Between the front housing and the rear cover of a toy gearmotor, one piece has to hold the motor and let other kit pieces attach.
- Datum: the motor's axis and mounting face. The front housing ends 11 mm behind that face; the rear cover starts at 21 mm. Both are 29.6 mm across.
- Motor can: 20 mm round, flats 15 mm apart in y.
- Two 2.2 mm screws run from the cover into the housing, at (12.2, -12.2) and (-12.2, 12.2) mm.
- The motor must not turn: 0.11 N m at stall.
- On both y sides, kit pieces with 6.7 mm holes and kit pieces with 6.6 mm pegs, 6 mm long, should be able to attach, on a 10 mm grid.
- Indoor toy, handled by children.
- 60,000 a year.

The piece is a 29.6 mm square block, 10 mm deep, clamped between housing and cover. Its opening follows the can's round sides and flats, with 0.05 mm of clearance at mid-depth and 0.15 mm at the faces. The flats pass the motor's torque into the block, and the screws, 17.25 mm from the axis, carry 0.11 / 0.0345 = 3.2 N each.

On each y side a peg stands in the middle, with a 6 mm deep socket 10 mm beside it, so either kind of kit piece fits. The sockets lie diagonally opposite and stop 1.3 mm short of the motor's flats.

Moulded ABS is stiff and holds the sockets' size. The mould parts at mid-depth and slides form the sockets. Pockets from both faces core the thick sides and the closed pegs, leaving a 1.6 mm web. Two low ribs on each peg do the gripping. The screw holes are 2.4 mm at mid-depth and open toward both faces.

The model, in CadQuery:

```python
"""Motor cradle."""

import math
import cadquery as cq

PITCH = 10
DRAFT = 1
BORE, MOUTH, MOUTH_DEPTH = 6.7, 7.8, 1.3  # the standard hole and the step at each end; holes, pegs and pins are moulded to 0.03 either way
LEAD_IN, LAND = (0.05, 1.1), 2.5  # from the step to the bore, a side and long; a blind hole is then parallel for so long
PEG = BORE - 0.1
PEG_LENGTH = 6
PEG_RIBS = BORE + 0.1
RIB_WIDTH = 0.7
RIB_FLANK = 25
SCREW_CLEAR = 2.4
CAN_D = 20
CAN_FLATS = 15
CASE_WIDTH = 29.6
CRADLE_FRONT = -11
CRADLE_BACK = -21
CASE_SCREWS = [(12.2, -12.2), (-12.2, 12.2)]


def lean(height, degrees=DRAFT):
    return abs(height) * math.tan(math.radians(degrees))


def turned(profile, plane, origin):
    """A solid of revolution about the plane's y from (radius, height) corners."""
    return cq.Workplane(plane, origin=origin).polyline(profile).close().revolve(360, (0, 0, 0), (0, 1, 0))


def post(x, y, d, z0, z1, degrees=DRAFT):
    """A drafted boss, d across at z0."""
    return turned([(0, z0), (d / 2, z0), (d / 2 - lean(z1 - z0, degrees), z1), (0, z1)], "XZ", (x, y, 0))


def block(x0, x1, y0, y1, z0, z1, degrees=DRAFT):
    """A drafted block, of the given size at z0 and smaller toward z1."""
    less = 2 * lean(z1 - z0, degrees)
    return (
        cq.Workplane("XY", origin=((x0 + x1) / 2, (y0 + y1) / 2, z0))
        .rect(x1 - x0, y1 - y0)
        .workplane(offset=z1 - z0)
        .rect(x1 - x0 - less, y1 - y0 - less)
        .loft(ruled=True)
    )


def hole_mouth():
    """From the standard hole's bore out through a face at height 0."""
    r, m, (wider, long) = BORE / 2, MOUTH / 2, LEAD_IN
    return [(r, -MOUTH_DEPTH - long), (r + wider, -MOUTH_DEPTH), (m - lean(MOUTH_DEPTH, 2.5), -MOUTH_DEPTH), (m + lean(0.3, 2.5), 0.3), (0, 0.3)]


def blind_hole(depth, origin):
    """The standard hole, inward along y from a face at the origin."""
    r, parallel = BORE / 2, MOUTH_DEPTH + LEAD_IN[1] + LAND
    deep = [(r - lean(depth - parallel), -depth)] if depth > parallel else []
    return turned([(0, -depth), *deep, (r, -min(depth, parallel)), *hole_mouth()], "XY", origin)


def rib(z0, z1, origin):
    """A low rib along a peg, with sloping flanks and led in at both ends; its crest is part of a cylinder."""
    crest, depth = PEG_RIBS / 2, 0.4
    half = RIB_WIDTH / 2 + depth / math.tan(math.radians(RIB_FLANK))
    x, y, z = origin
    wedge = (
        cq.Workplane("XZ", origin=(x, y + z0, z))
        .polyline([(crest - depth, -half), (crest, -RIB_WIDTH / 2), (crest + 0.1, 0), (crest, RIB_WIDTH / 2), (crest - depth, half)])
        .close()
        .extrude(z0 - z1)
    )
    barrel = turned(
        [(0, z0), (crest - 0.15, z0), (crest, z0 + 0.4), (crest, z1 - 0.4), (crest - 0.15, z1), (0, z1)], "XY", origin
    ).rotate((x, y, z), (x, y + 1, z), 180)
    return wedge.intersect(barrel)


def pair(shape):
    """The shape and its copy half a turn about z."""
    return shape.union(shape.rotate((0, 0, 0), (0, 0, 1), 180))


TIP = PEG - 0.3


def can_outline(z, more=0):
    r, h = CAN_D / 2 + more, CAN_FLATS / 2 + more
    x = math.sqrt(r**2 - h**2)
    return (
        cq.Workplane("XY", origin=(0, 0, z))
        .moveTo(x, -h)
        .threePointArc((r, 0), (x, h))
        .lineTo(-x, h)
        .threePointArc((-r, 0), (-x, -h))
        .close()
        .val()
    )


CRADLE_MIDDLE = (CRADLE_FRONT + CRADLE_BACK) / 2

w = CASE_WIDTH / 2
part = block(-w, w, -w, w, CRADLE_MIDDLE, CRADLE_FRONT).union(block(-w, w, -w, w, CRADLE_MIDDLE, CRADLE_BACK))

# the ribbed pegs
root = (0, w, CRADLE_MIDDLE)
peg = turned([(0, -0.3), (PEG / 2, -0.3), (PEG / 2, PEG_LENGTH - 0.5), (TIP / 2, PEG_LENGTH), (0, PEG_LENGTH)], "XY", root)
peg_rib = rib(PEG_LENGTH - 3, PEG_LENGTH - 0.4, root)
peg = peg.union(peg_rib).union(peg_rib.rotate(root, (0, w + 1, CRADLE_MIDDLE), 180))
part = part.union(pair(peg))

for end in (CRADLE_FRONT, CRADLE_BACK):
    can = cq.Solid.makeLoft([can_outline(CRADLE_MIDDLE, 0.05), can_outline(end, 0.15)], True)
    part = part.cut(cq.Workplane(obj=can))
    floor = CRADLE_MIDDLE + math.copysign(0.8, end - CRADLE_MIDDLE)
    part = part.cut(pair(block(-8.4, 5.2, 9.2, 12.2, end, floor)))
    part = part.cut(pair(block(11.6, 13.2, -8.4, 7.4, end, floor)))
    part = part.cut(pair(block(-1, 1, w + 0.3, w + PEG_LENGTH - 1.4, end, floor, degrees=2)))  # coring of the closed pegs

part = part.cut(pair(blind_hole(PEG_LENGTH, (PITCH, w, CRADLE_MIDDLE))))

for end in (CRADLE_FRONT, CRADLE_BACK):
    for x, y in CASE_SCREWS:
        part = part.cut(post(x, y, SCREW_CLEAR, CRADLE_MIDDLE, end, -1.5))

result = part
```
